Twenty idlers a year turn a 20 mm wide toothed belt through 120 degrees at the end of a machine bed, at up to 165 rpm and with up to 1,000 N in each run. The shaft line lies between two 12 × 28 × 8 mm ball bearings whose facing sides are 80 mm apart, and the belt's inner side must leave level, 22 mm below that line, into a hollow 27 mm wide. Two 6 mm screws cross over the shaft line, 15.5 mm above it and 25.5 mm to each side of the belt's middle.

The belt loads the idler with 2 × 1,000 × sin 60° = 1.73 kN. Drum and shaft are turned as one piece from stainless 303, so there is no joint to slip or run out.

The drum is 44 mm across, which sets the belt's level. It has a 22 mm track between flanges 2.5 mm high. The belt can wander 1 mm each way, so it stays 2.5 mm off the walls of the hollow.

With its flanges the drum is only 30 mm wide, and the crossing screws pass outside it. There the shaft is 16 mm thick, 4.5 mm below the screws. Beside the drum it bends with 866 N × 29 mm = 25 N·m, or 62 MPa.

Journals of 12.01 mm press into the bearings, and the 16 mm shoulders locate them 80 mm apart.

The model, in build123d:

```python
"""Low idler. Its flanges keep the belt's return run off the walls of the bed's hollow."""

from build123d import *

BEARINGS = {"6003": (17, 35, 10), "6002": (15, 32, 9), "6001": (12, 28, 8), "623": (3, 10, 4), "F686": (6, 13, 5)}
PRESS = 0.01
BED_CELL = 40
BELT_WIDTH = 20
LOW_IDLER_R = 22
IDLER_WIDTH, IDLER_FLANGE, IDLER_TRACK = 30, 2.5, BELT_WIDTH + 2


def outline(plane, points, radius=0):
    """A polygon with rounded corners; a point's third number is a radius of its own."""
    with BuildSketch(plane) as sketch:
        corners = [p[:2] for p in points]
        clockwise = sum(a[0] * b[1] - b[0] * a[1] for a, b in zip(corners, corners[1:] + corners[:1])) < 0
        Polygon(*(corners[::-1] if clockwise else corners), align=None)
        for point in points:
            if r := (point[2] if len(point) > 2 else radius):
                fillet(sketch.vertices().sort_by_distance((*point[:2], 0))[0], r)
    return sketch.sketch


def turned(profile, mode=Mode.ADD):
    """Revolves (diameter, z) corners about Z."""
    revolve(outline(Plane.XZ, [(d / 2, z) for d, z in profile]), Axis.Z, mode=mode)


def stepped(steps, lead=0.4):
    """The corners of a shaft from (diameter, from, to) steps, with a lead-in at both ends."""
    corners = [corner for d, start, end in steps for corner in ((d, start), (d, end))]
    (d0, z0), (d1, z1) = corners[0], corners[-1]
    return [(0, z0), (d0 - 2 * lead, z0), (d0, z0 + lead), *corners[1:-1], (d1, z1 - lead), (d1 - 2 * lead, z1), (0, z1)]


radius = LOW_IDLER_R
flange = IDLER_FLANGE

bore, _, width = BEARINGS["6001"]
end, half, track, rim = BED_CELL + width, IDLER_WIDTH / 2, IDLER_TRACK / 2, 2 * (radius + flange)
drum = [(rim, -half, -track), (2 * radius, -track, track), (rim, track, half)] if flange else [(rim, -half, half)]
with BuildPart() as idler:
    turned(stepped([(bore + PRESS, -end, -BED_CELL), (16, -BED_CELL, -half), *drum, (16, half, BED_CELL), (bore + PRESS, BED_CELL, end)], 0.5))

result = idler.part
```
